- Large gear of the first reduction in a 250 kg chain hoist, driven by the motor's pinion.
- Positions run along its own shaft, from the shoulder that it sits against.
- Motor pinion: 11 teeth, module 1, 20 degrees, profile shift +0.4, toothed from 2.5 to 14 mm. The axes are 45 mm apart.
- Shaft: 12 mm, with a 4 x 4 x 14 mm key.
- At 15.5 mm the wheel meets the inner ring of a 6001 bearing, about 17 mm across. The chamber's cover lies in the same plane.
- The end of another shaft, 20 mm thick and 51.25 mm away, reaches to 1 mm; its circlip, up to 27 mm across, reaches to -0.8 mm.
- The overload clutch lets 1.9 N m through at the motor, which makes 13.6 N m here. Speed 380 rpm.
- Runs in semi-fluid grease; 2,000 needed a year.

Axes 45 mm apart at module 1 make 90 teeth in all, so this wheel has 79. It takes a shift of -0.4 to match the pinion's +0.4, and the centre distance stays as it is.

At 13.6 N m the teeth carry 13.6 / 0.0395 = 345 N. Over a 10 mm face against an 11 mm pinion, the contact pressure is 475 x √(345 / (10 x 11) x 90 / 79), about 900 N/mm². That is too much for soft steel, so I case-harden 16MnCr5.

The blank is forged. Hub and 5 mm web stay as they leave the die, and only end faces, outside, bore, keyway and teeth are cut.

The teeth run from 3 to 13 mm. That clears the neighbouring shaft's circlip by 3.8 mm and the cover by 2.5 mm. The hub is longer, 15.5 mm, to fill the distance from shoulder to bearing and hold the whole key. Its bearing end is turned down to a 17 mm land, so that it touches only the inner ring.

The model, in CadQuery:

```python
"""First wheel. z runs along its shaft, from shoulder to bearing; the shoulder, 0 in the brief, lies at z = 57."""

import math
import cadquery as cq

SIDES = (-1, 1)
DRAFT = 1
FORGE_DRAFT = 7
STOCK = 1.5
CLOSURE_Y = 72.5
FIRST_MODULE, FIRST_TEETH, FIRST_Y = 1, (11, 79), (60, 70)
SHIFT, BACKLASH = 0.4, 0.08  # the wheels have the pinions' profile shift, negative
LAY_SHOULDER = 57


def polar(radius, angle):
    return radius * math.cos(math.radians(angle)), radius * math.sin(math.radians(angle))


def lean(depth, angle=DRAFT):
    return abs(depth) * math.tan(math.radians(angle))


def outline(corners):
    """A polygon of (u, v) or (u, v, corner radius)."""
    points = [c[:2] for c in corners]
    flat = cq.Sketch().polygon(points + points[:1])
    for u, v, *radius in corners:
        if radius:
            flat = flat.reset().vertices(cq.selectors.NearestToPointSelector((u, v, 0))).fillet(radius[0])
    return flat.reset()


def turn(*profile):
    """Revolves a profile of (diameter, z) or (diameter, z, corner radius) about z."""
    flat = outline([(d / 2, *rest) for d, *rest in profile])
    return cq.Workplane("XZ").placeSketch(flat).revolve(360, (0, 0, 0), (0, 1, 0))


KEYS = {10: (3, 1.8, 1.4), 12: (4, 2.5, 1.8), 15: (5, 3, 2.3), 20: (6, 3.5, 2.8)}  # DIN 6885 by shaft: width, depth in shaft and hub


def keyway(d, z):
    width, _, depth = KEYS[d]
    return cq.Workplane("XY", origin=(0, 0, z[0])).box(
        d / 2 + depth, width + 0.02, z[1] - z[0], centered=(False, True, False))


def tip_diameter(module, teeth, shift):
    return module * (teeth + 2 + 2 * shift)


def tooth_gap(module, teeth, shift, angle, backlash, z):
    """One gap of an involute gear, on +x."""
    pitch, pressure = module * teeth / 2, math.radians(angle)
    base, root, tip = pitch * math.cos(pressure), pitch - module * (1.25 - shift), tip_diameter(module, teeth, shift) / 2 + 0.15
    involute = lambda a: math.tan(a) - a
    half = (math.pi / 2 + 2 * shift * math.tan(pressure) - backlash / module) / teeth + involute(pressure)
    gap = lambda r: 180 / teeth - math.degrees(half - involute(math.acos(min(base / r, 1))))
    radii = [root + (tip - root) * (k / 4) ** 1.5 for k in range(5)]
    lower, upper = [[polar(r, s * gap(r)) for r in radii] for s in SIDES]
    return (
        cq.Workplane("XY", origin=(0, 0, z[0]))
        .moveTo(*lower[0])
        .spline(lower[1:], includeCurrent=True)
        .threePointArc((tip, 0), upper[-1])
        .spline(upper[-2::-1], includeCurrent=True)
        .threePointArc((root, 0), lower[0])
        .close()
        .extrude(z[1] - z[0])
    )


def hob(module, teeth, shift, z, angle=20, backlash=BACKLASH):
    """The gaps between the teeth; one tooth stands on +x."""
    gap = tooth_gap(module, teeth, shift, angle, backlash, z).val()
    return cq.Compound.makeCompound(
        [gap.rotate((0, 0, 0), (0, 0, 1), (k + 0.5) * 360 / teeth) for k in range(teeth)])


FIRST_WHEEL = (tip_diameter(FIRST_MODULE, FIRST_TEETH[1], -SHIFT), FIRST_Y, 68, 2.5, 24, (LAY_SHOULDER, CLOSURE_Y))
FIRST_LAND = 17
LAND_H = 0.8


def gear_forging(tip, faces, rim, recess, hub, ends):
    """Hub and web stay as forged."""
    def side(face, end, way):
        floor = face - way * recess
        return [(0, end + way * STOCK), (hub - 2 * lean(end + way * STOCK - floor, FORGE_DRAFT), end + way * STOCK, 1.5), (hub, floor, 3),
                (rim - 2 * recess, floor, 3), (rim + 2 * STOCK, face + way * STOCK, 2), (tip + 2 * STOCK, face + way * STOCK, 1.5)]

    parting = (tip + 2 * STOCK + lean(faces[1] - faces[0] + 2 * STOCK, FORGE_DRAFT), sum(faces) / 2)
    return turn(*side(faces[0], ends[0], -1), parting, *reversed(side(faces[1], ends[1], 1)))


def gear_blank(wheel, bore):
    tip, (near, far), rim, _, hub, (start, end) = wheel
    web, edge = (rim + hub) / 2, 0.4
    machined = turn(
        (bore, start + edge), (bore + 2 * edge, start), (web, start), (web + 1, near), (tip - 2 * edge, near), (tip, near + edge),
        (tip, far - edge), (tip - 2 * edge, far), (web + 1, far), (web, end), (bore + 2 * edge, end), (bore, end - edge))
    return gear_forging(*wheel).intersect(machined)


land = (
    cq.Workplane("XY", origin=(0, 0, CLOSURE_Y - LAND_H))
    .circle(FIRST_LAND)
    .circle(FIRST_LAND / 2)
    .extrude(LAND_H)
)

result = (
    gear_blank(FIRST_WHEEL, 12)
    .cut(land)
    .cut(keyway(12, FIRST_WHEEL[-1]))
    .cut(hob(FIRST_MODULE, FIRST_TEETH[1], -SHIFT, FIRST_Y))
)
```
